Four of these carry the corners of the gazebo's lower roof; 8,000 a year. Datum: the eave corner, y measured up the hip line, which rises at 18.2°. The two roof planes fall away from this line by 17.4° each side, and their panels lie directly on them.

- Foot: a folded corner cover, with its bend on the datum. Its two wings close round the end, which leans 15° from square.
- Saddle over the post: M6 bolts from both sides at y = 247 and 339, in a channel with 30.8 mm between its ears.
- Eave rail and purlin: one M6 bolt from each side, at y = 99 and 812.
- Cap above: M6 bolts from the top at y = 170 and 1,020.
- Head: a flat steel face, leaning like the foot. Its plane crosses the hip line at y = 1,767; the steel itself spans from 9 to 39 mm below that line.
- Panel lugs are welded to both sides.

Full snow bends it with an estimated 210 N·m near y = 812. Outdoors, fitted by hand.

Bolts come from both sides and from the top, and lugs are welded on, so I want flat faces: a square tube. A 30 × 30 × 1.5 mm section in S235 has a modulus of about 1,470 mm³. At 210 N·m that is 143 MPa, against a yield of 235. The bolt holes at y = 812 are at mid-height, where they cost almost nothing.

The tube's top lies 4 mm below the hip line. Its 3 mm rounded corners then just clear the undersides of the panels.

Both ends are sawn parallel, 15° from square, and the tube is about 1,754 mm long on its axis. The foot is cut back until its side walls touch the two wings of the corner cover. The head meets its flat face squarely for welding, but only on three walls: the steel begins 9 mm below the hip line, so the tube's top wall stands 5 mm above it and stays unwelded. About 77 mm of weld with a 1.5 mm throat gives 115 mm², against 165 mm² in the tube's own section, and the bending peaks far from here.

A 1.5 mm wall can't hold an M6 thread, so all ten holes are 9.2 mm, for rivet nuts. They are drilled in a jig, because eight of them must meet other parts of the frame. The tube is powder-coated after welding.

The model, in FreeCAD:

```python
"""Lower hip."""

import FreeCAD as App
import Part
from FreeCAD import Vector
from math import asin, atan, cos, radians, sin, sqrt, tan

WIDTH = 3650
COVER = 190
SADDLE_PITCH = 92
PITCH = 25
EAVE_R = 1935
LOWER_CAP_BOLTS = (170, 1020)
EAVE_V = 24
PURLIN_V = 620
RING_V = 1300
HIP_END = 2740
HIP_TUBE, RAFTER_TUBE, RING_TUBE = (30, 30, 1.5), (40, 20, 1.5), (50, 30, 1.5)
HIP_DROP = 4
HIP_TAB_BOLT = 46
FORK_FLAT = 21
BRACKET_T = 2
TAB_T = 4
RIVET_NUT = 9.2, 12  # the hole is 9.06 once coated, and the nut's 8.9 shank swells to fill it
POST_R = (WIDTH - COVER) / 2
SIN, COS = sin(radians(PITCH)), cos(radians(PITCH))
HIP_SLOPE = atan(SIN / COS / sqrt(2))
KNEE_SLOPE = atan(SIN / COS * sqrt(2))
KNEE_HALF = asin(COS / sqrt(2))
HIP_HALF, HIP_AXIS, HIP_BOTTOM = HIP_TUBE[0] / 2, -HIP_DROP - HIP_TUBE[1] / 2, -HIP_DROP - HIP_TUBE[1]
RAFTER_H = RAFTER_TUBE[1]
FORK_DEPTH = FORK_FLAT * tan(KNEE_HALF)
FORK_V = RING_V - TAB_T, RING_V + RING_TUBE[0]


def up_hip(v, w=0, gap=0):
    """How far up the hip a point lies that is v up the roof slope from the eave, w out from the roof plane and gap beside the hip line."""
    return (sqrt(2) * (v * COS - w * SIN) + gap) * cos(HIP_SLOPE) + (v * SIN + w * COS) * sin(HIP_SLOPE)


KNEE = KNEE_SLOPE - HIP_SLOPE  # how far both end cuts lean from square to the hip, in radians
SADDLE_Y = (sqrt(2) * (EAVE_R - POST_R) + (HIP_BOTTOM - BRACKET_T) * sin(HIP_SLOPE)) / cos(HIP_SLOPE)


def knee_y(depth, z):
    """Where a knee cut of that depth crosses the height z."""
    return (depth - z * sin(KNEE)) / cos(KNEE)


def hip_tab(v):
    """Where a purlin's tab is bolted to the hip: above the eave rail, below the others."""
    y = up_hip(v, -RAFTER_H / 2, HIP_HALF + TAB_T)
    return y + HIP_TAB_BOLT if v == EAVE_V else y - HIP_TAB_BOLT


SADDLE_BOLTS = [SADDLE_Y + s * SADDLE_PITCH / 2 for s in (-1, 1)]
SIDE_NUTS = [hip_tab(EAVE_V), hip_tab(PURLIN_V), *SADDLE_BOLTS]


def rounded_bar(w, length, h, radius):
    bar = Part.makeBox(w, length, h, Vector(-w / 2, 0, -h / 2))
    along = [e for e in bar.Edges if abs(e.tangentAt(e.FirstParameter).y) > 0.5]
    return bar.makeFillet(radius, along)


def tube(size, length):
    w, h, wall = size
    outer = rounded_bar(w, length, h, 2 * wall)
    inner = rounded_bar(w - 2 * wall, length, h - 2 * wall, wall)
    return outer.cut(inner)


# side view of the hip between its two knee cuts
top, bottom = 0, HIP_BOTTOM - HIP_DROP
end = up_hip(FORK_V[0])
outline = [
    Vector(-HIP_TUBE[0], y, z)
    for y, z in (
        (knee_y(HIP_HALF * tan(KNEE_HALF), top), top),
        (end + knee_y(FORK_DEPTH, top), top),
        (end + knee_y(FORK_DEPTH, bottom), bottom),
        (knee_y(HIP_HALF * tan(KNEE_HALF), bottom), bottom),
    )
]
side = Part.Face(Part.makePolygon(outline + outline[:1])).extrude(Vector(2 * HIP_TUBE[0], 0, 0))

# rivet nuts: the cap's in the top wall, the tabs' and saddle's in both side walls
cap_holes = [
    Part.makeCylinder(RIVET_NUT[0] / 2, 2 * HIP_TUBE[2], Vector(0, y, -HIP_DROP), Vector(0, 0, -1))
    for y in LOWER_CAP_BOLTS
]
side_holes = [
    Part.makeCylinder(RIVET_NUT[0] / 2, 2 * HIP_TUBE[0], Vector(-HIP_TUBE[0], y, HIP_AXIS), Vector(1, 0, 0))
    for y in SIDE_NUTS
]

result = (
    tube(HIP_TUBE, HIP_END)
    .translated(Vector(0, 0, HIP_AXIS))
    .common(side)
    .cut(cap_holes + side_holes)
)
Part.show(result)
```
